A vacuum plate lifter carries its pads on arms that lie across its beam. Each arm has one pad bracket on either side, which the operator slides and locks by hand. Design the arm; positions count from its middle.

- It sits for good in a carrier with two cheeks, whose outer faces are at ±39 and whose windows are 50.6 square.
- The brackets have windows 51 square and are 75 long along the arm. They lock at ±240, ±340 and ±440.
- The lock is a pin with a 10 mm tip that enters 7 deep from above.
- M6 screws with 10 mm heads, fitted from below, must stop each bracket 10 past its end positions.
- If the ends are open, bought plugs that reach 17 inside close them.
- Each pad pulls down with 1230 N, at the outermost position too; no lasting bend at twice that, no break at three times.
- Indoors, 400 a year.

The windows ask for a 50 mm square outside, and a hollow section takes both the bending and the plugs. I use 50 x 50 x 5 in S355, sawn to length and drilled in a jig.

With the pad at 440, the bending at the carrier's cheek is 1230 N × 401 mm = 493 N·m. Over 11,200 mm³ that is 44 MPa, or 132 at three times. The tip droops by about 0.6 mm.

Six latch holes of 11 go through the top wall only, which gives the 10 mm tip half a millimetre a side. Four M6 threads in the bottom wall lie at ±187.5 and ±492.5: end position, plus 10 overrun, plus half a bracket and half a screw head.

The length of 1060 puts the plug's inner end at 513, clear of the outer stop screw.

CAD program (CadQuery, mm):

```python
"""Crossarm."""

import cadquery as cq

M6 = (6, 1)
ARM, ARM_WALL, ARM_R, ARM_L = 50, 5, 8, 1060
ARM_PITCH, PAD_Y = 100, 340
OVERRUN, STOP_HEAD = 10, 10  # screw heads under the tubes end each slide past its last hole (EN 13155)
BRACKET_TRAVEL = ARM_PITCH + OVERRUN
ARM_HOLES = [s * PAD_Y + k * ARM_PITCH for s in (-1, 1) for k in (-1, 0, 1)]
LATCH_HOLE = 11
BRACKET_TUBE = 75
ARM_STOP_YS = [i * PAD_Y + j * (BRACKET_TRAVEL + (BRACKET_TUBE + STOP_HEAD) / 2) for i in (-1, 1) for j in (-i, i)]


def rounded_bar(w, h, r, length):
    return cq.Workplane("XY").box(w, length, h).edges("|Y").fillet(r)


def holes(d, places, depth):
    return cq.Workplane("XY").pushPoints(places).circle(d / 2).extrude(depth)


arm = (
    rounded_bar(ARM, ARM, ARM_R, ARM_L)
    .cut(rounded_bar(ARM - 2 * ARM_WALL, ARM - 2 * ARM_WALL, ARM_R - ARM_WALL, ARM_L))
    .cut(holes(LATCH_HOLE, [(0, y) for y in ARM_HOLES], ARM))
    .cut(holes(M6[0], [(0, y) for y in ARM_STOP_YS], -ARM))
)

result = arm
```
